Right-hand longitudinal member of a spraying drone's centre frame. Datum: its middle; x outboard, y forward, z up.

- Ends: sockets 25.3 x 36.3 mm with 5.5 mm corners, from y = ±139 to floors at ±187, in which the beam is bonded with epoxy. M4 screws enter from inboard at (y, z) = (178, -10), (162, 10), (-178, 10), (-162, -10).
- Inboard, battery guide: M4 at (-128, 8), (-104, -8).
- Outboard, arm clips: M4 at (73.8, -0.5), (43.2, -5.4), (-73.8, 0.5), (-43.2, 5.4).
- On top, (x, y): load cell M4 at (0, 57), (0, 71); cable clip M3 at (2.5, 115).
- Underneath, tank latch: M4 at (2.5, 79), (2.5, 121).
- All screws reach about 4 mm past their seats.
- Two AWG10 leads, two AWG16 leads and three thin cables run end to end, protected.
- Bending: 151 N m in the vertical plane.
- Outdoors, with pesticide splash.
- 20,000 a year.

The sockets fix the outside at 25 x 36 mm with 5.5 mm corners, and their floors fix the length at 374 mm. What remains is the inside.

The leads need a protected way, so the beam is hollow. A constant section with holes from four sides suits an extrusion in aluminium 6061-T6, sawn, drilled, tapped and painted. The threads and the last 48 mm at each end are masked from the paint, so that the screws run freely and the epoxy grips bare metal.

All four walls are 4 mm thick. That gives an M4 thread more than five turns without inserts, and the screws end about flush with the bore, so they don't cut into the cables. The bore is 17 x 28 mm with 6 mm corners.

The section modulus is about 3,500 mm³, so 151 N m gives 43 MPa. Even M4 holes in the top and bottom walls at one section would raise this only to about 49 MPa nominal, far below the alloy's yield of some 240 MPa. Every thread goes right through the wall, which lets the tap run out.

The part in CadQuery (millimetres):

```python
"""Right side beam."""

import math
import cadquery as cq

SIDES = (1, -1)
ARM_SLOPE = 3  # front arms rise, rear arms fall
HINGE_CANT = 10  # rear arms fold over the front ones
FOLD = 135
BAY_Y = 190
SOCKET_FLOOR = 3
BEAM_W = 25
BEAM_H = 36
BEAM_WALL = 4
BEAM_R = 5.5
BEAM_BORE_R = 6
BEAM_LENGTH = 2 * (BAY_Y - SOCKET_FLOOR)
BEAM_SCREWS = [(10, 12), (-10, 28)]  # height at the rear end (its sign is reversed at the front), distance from the frame's back; they back up the epoxy in the sockets
CELL_Y = 30
CELL_SCREWS = (27, 41)
LEAD_CLIP_AT = (-4.5, 115)
LEAD_CLIP_REACH = 7
CLIP_Y = 58
CLIP_SCREWS = [(3, 15.5), (3, -15.5)]
SLIDER_Y = 100
GUIDE_SCREWS = [(2.5, s * 21) for s in SIDES]  # off the middle, so that the guide fits one way only
PACK_Y = -116
RAIL_SCREWS = [(12, 8), (-12, -8)]

slope, cant, fold = map(math.radians, (ARM_SLOPE, HINGE_CANT, FOLD))
CLIP_TILT = math.asin(math.sin(fold) * math.sin(cant) * math.cos(slope) - math.cos(fold) * math.sin(slope))


def clip_screw(sy, u, v):
    """A clip's screw as (y, z) on the beam's outer side; the clip is tilted along the folded arm."""
    c, s = math.cos(CLIP_TILT), math.sin(CLIP_TILT)
    return sy * (CLIP_Y + u * s + v * c), sy * (v * s - u * c)


depth = BEAM_WALL + 2  # through the wall
inner_side = cq.Workplane("YZ", origin=(-BEAM_W / 2, 0, 0))
outer_side = cq.Workplane("YZ", origin=(BEAM_W / 2, 0, 0))
top = cq.Workplane("XY", origin=(0, 0, BEAM_H / 2))
underside = cq.Workplane("XY", origin=(0, 0, -BEAM_H / 2))

socket_points = [(sy * (BAY_Y - z), -sy * y) for sy in SIDES for y, z in BEAM_SCREWS]
rail_points = [(PACK_Y - x, y) for x, y in RAIL_SCREWS]
cell_points = [(0, CELL_Y + y) for y in CELL_SCREWS]
guide_points = [(x, SLIDER_Y + y) for x, y in GUIDE_SCREWS]
clip_points = [clip_screw(sy, u, v) for sy in SIDES for u, v in CLIP_SCREWS]

cable_way = (
    cq.Workplane("XY")
    .box(BEAM_W - 2 * BEAM_WALL, BEAM_LENGTH, BEAM_H - 2 * BEAM_WALL)
    .edges("|Y")
    .fillet(BEAM_BORE_R)
)

beam = (
    cq.Workplane("XY")
    .box(BEAM_W, BEAM_LENGTH, BEAM_H)
    .edges("|Y")
    .fillet(BEAM_R)
    .cut(cable_way)
    .cut(inner_side.pushPoints(socket_points + rail_points).circle(4 / 2).extrude(depth))
    .cut(top.pushPoints(cell_points).circle(4 / 2).extrude(-depth))
    .cut(top.center(LEAD_CLIP_AT[0] + LEAD_CLIP_REACH, LEAD_CLIP_AT[1]).circle(3 / 2).extrude(-depth))
    .cut(underside.pushPoints(guide_points).circle(4 / 2).extrude(depth))
    .cut(outer_side.pushPoints(clip_points).circle(4 / 2).extrude(-depth))
)

result = beam
```
